A hand-held control box on a wine press is hosed down every day, and its lid needs a seal; 20 a year. The lid is a shallow tray, 215 × 369 mm inside, with an inside radius of 1.5 mm where its walls bend away from its face. The box's rim, 1.5 mm thick and 214.4 × 369 mm over its outside, enters the tray and stops 1.5 mm short of the lid's inner face.

From the lid's middle, a lock nut inside reaches 167 mm toward one short side, and an opening 162 mm wide lies along the centre; the seal must leave both free. Four-sided contact is needed without a break. The lid is opened for service, and the seal should stay on it.

A flat frame of closed-cell foam, 2 mm thick, fills the 1.5 mm gap with a squeeze of 0.5 mm, a quarter of its thickness, at the rim's inner edge. Toward the walls the lid's bend narrows the gap, to 0.9 mm at the foam's outer edge, where the squeeze is 1.1 mm, just over half. Closed cells take up no water. Only a strip 1.5 mm wide is squeezed, too little to bow the thin lid, which the tray's walls stiffen.

Outside it measures 214.4 × 368.4 mm, 0.3 mm short of the tray's walls on each side, so it drops in between them. The lid's face is flat over only 212 × 366 mm, so the frame's outer 1.2 mm lies up on the bend, 0.6 mm high at the edge; the soft foam follows it. Cut back to the flat, the frame would miss the rim along the short sides. The band is 8 mm wide. The rim presses near its outer edge, and the remaining width gives the adhesive its hold on the lid. Its inner edge lies 176 mm from the middle, 9 mm clear of the lock nut, and about 18 mm clear of the opening.

The frame is cut in one piece from self-adhesive sheet, so no corner has a joint that could leak. Laser cutting needs no die, which 20 a year wouldn't repay.

CAD program (build123d, mm):

```python
"""Lid gasket."""

from math import acos, sin, tan
from build123d import *

KEYPAD_W = 218
KEYPAD_L = 372
KEYPAD_T = 1.5
LID_GASKET_T = 2
LID_GASKET_W = 8
CUT = Mode.SUBTRACT


def rounded_edges(points, closed):
    """Lines through (u, v) or (u, v, corner radius)."""
    corners, runs = [Vector(p[0], p[1]) for p in points], []
    for k, (point, here) in enumerate(zip(points, corners)):
        if len(point) < 3:
            runs.append([here])
            continue
        back, on = (corners[k - 1] - here).normalized(), (corners[(k + 1) % len(points)] - here).normalized()
        half, r = acos(back.dot(on)) / 2, point[2]
        runs.append([here + back * (r / tan(half)), here + (back + on).normalized() * (r / sin(half) - r), here + on * (r / tan(half))])
    edges = []
    for run, following in zip(runs, runs[1:] + runs[:closed]):
        if len(run) == 3:
            edges.append(Edge.make_three_point_arc(*run))
        if (following[0] - run[-1]).length > 1e-6:
            edges.append(Edge.make_line(run[-1], following[0]))
    return edges


def outline(points, plane=Plane.XY):
    """A sketch from corner points, each with a radius if it has one."""
    if sum(a[0] * b[1] - a[1] * b[0] for a, b in zip(points, points[1:] + points[:1])) < 0:
        points = points[::-1]
    return plane * Face(Wire(rounded_edges(points, True)))


def oblong(w, h, r=0, at=(0, 0)):
    """Corner points of a rectangle."""
    return [(at[0] + i * w / 2, at[1] + j * h / 2, *([r] if r else [])) for i, j in ((-1, -1), (1, -1), (1, 1), (-1, 1))]


w, h = (size - 2 * KEYPAD_T - 0.6 for size in (KEYPAD_W, KEYPAD_L))
with BuildPart() as part:
    extrude(outline(oblong(w, h, 2)), LID_GASKET_T)
    extrude(outline(oblong(w - 2 * LID_GASKET_W, h - 2 * LID_GASKET_W, 2)), LID_GASKET_T, mode=CUT)

result = part.part
```
